- Carries the flight controller of a cargo quadcopter and keeps vibration from its sensors.
- Datum: the plate's centre, x along the controller's long side.
- Controller: 60 g, flat base 84 x 44 mm, centred on top and held by adhesive pads, with about 3 g of plugs.
- Mounts: four silicone dampers at x = ±36, y = ±27, each 0.6 N/mm. Their 6 mm necks snap into 2 mm sheet.
- Vibration: the arms flap at 33 to 40 Hz, and the rotors turn at 49 Hz and above. Plate and controller should bounce below 20 Hz.
- Room: radios stand beyond y = ±47 at the same height. The plate needs a few millimetres to sway.
- Outdoors under the aircraft's canopy: out of the rain, but damp.
- 100 a year.

The dampers are given, so mass is what tunes the mount. Together they give 2.4 N/mm. To bounce at 18 Hz, they must carry about 0.19 kg, and the controller with its plugs brings only 63 g.

The plate therefore has to be heavy. In 2 mm stainless steel, 110 x 84 mm weighs 123 g. The same plate in aluminium would weigh 42 g and bounce at 24 Hz, too near the arms' 33. Stainless also needs no coating in the damp.

The 84 mm width leaves at least 5 mm to the radios on each side. The length puts mass outside the dampers, which slows pitching as well.

Four 6 mm holes take the dampers' necks, and the corners are rounded to 7 mm. A 60 x 24 mm slot lies under the controller. Laser cutting makes it all in one pass, and tumbling takes off the burrs.

The model, in CadQuery:

```python
"""Controller plate."""

import cadquery as cq

SHEET_T = 2
DAMPER_X = 36
DAMPER_Y = 27
DAMPER_NECK = 6
CARRIER_L, CARRIER_W = 110, 84  # on this steel plate the flight controller bounces at 18 Hz, and pitches and rolls at 21 to 24: below the arms' 33 and the rotors' 49
SIDES = (-1, 1)


def corners(x, y):
    return [(sx * x, sy * y) for sy in SIDES for sx in SIDES]


DAMPER_SPOTS = corners(DAMPER_X, DAMPER_Y)

plate = (
    cq.Workplane("XY")
    .rect(CARRIER_L, CARRIER_W)
    .extrude(SHEET_T)
    .edges("|Z")
    .fillet(7)
)
dampers = cq.Workplane("XY").pushPoints(DAMPER_SPOTS).circle(DAMPER_NECK / 2).extrude(SHEET_T)
window = cq.Workplane("XY").slot2D(60, 24).extrude(SHEET_T)

result = plate.cut(dampers).cut(window)
```
